Two of these carry a small tilting solar panel, one at each side, and one shape must serve both: 6,000 a year. Dimensions are from the tilt axis, x along the panel and y toward it.

- The panel's 3 mm backing plate has its rear face at y = 17 mm. It offers two mortises for each brace, 12.25 x 3.25 mm, centred at x = ±16 mm.
- On the driven side, a two-arm servo horn lies flat against the brace, with holes for 2 mm self-tapping screws at x = ±10 mm. Its centre screw, head 3.8 mm across, is fitted last, from outside.
- On the free side, the brace turns on a fixed bush 6 mm in diameter.
- The tilting parts weigh about 60 g. The servo stalls at 176 N mm.
- A turntable lies 38 mm from the axis; nothing may reach it at any angle.

One shape for both sides means that the centre hole does two jobs. At 6.5 mm it runs on the 6 mm bush with 0.5 mm of play, and on the driven side it lets the horn's centre screw and its head through.

The material is 3 mm plywood, laser cut, matching the mortises. Two 12 mm tenons, 32 mm between centres, resist the tilting torque, and end flush with the front of the backing plate.

The horn screws use 2.2 mm holes. At stall they share 176 / 20 = 8.8 N each.

The outline is 52 mm wide at the panel to back both tenons, and narrows to 28 mm behind the axis, where only the holes need wood: 4.75 mm behind the centre one. Its farthest corner is 31 mm from the axis, so it never reaches the turntable.

The part in CadQuery (millimetres):

```python
"""Side brace."""

import cadquery as cq

T = 3
CORNER = 5
M2_HOLE = 2.2
REACH = 17
BRACE_L, BRACE_HEEL, BRACE_NOSE = 52, 8, 28
BRACE_TENON, BRACE_PITCH = 12, 32
BUSH_D = 6
RUN = 0.5
HORN_PITCH = 20
SIDES = (-1, 1)
HORN_HOLES = [(i * HORN_PITCH / 2, 0) for i in SIDES]


def horn_seat():
    """Centre hole and screw holes for a horn; the centre hole also runs on the pivot bush."""
    return (
        cq.Workplane("XY")
        .circle((BUSH_D + RUN) / 2)
        .pushPoints(HORN_HOLES)
        .circle(M2_HOLE / 2)
        .extrude(T)
    )


half = [(BRACE_NOSE / 2, -BRACE_HEEL), (BRACE_L / 2, REACH - BRACE_HEEL), (BRACE_L / 2, REACH)]
tenons = (
    cq.Workplane("XY")
    .pushPoints([(i * BRACE_PITCH / 2, REACH) for i in SIDES])
    .box(BRACE_TENON, T, T, centered=(True, False, False))
)
brace = (
    cq.Workplane("XY")
    .polyline(half + [(-x, y) for x, y in reversed(half)])
    .close()
    .extrude(T)
    .edges("|Z")
    .edges("not >Y")
    .fillet(CORNER)
    .union(tenons)
    .cut(horn_seat())
)

result = brace
```
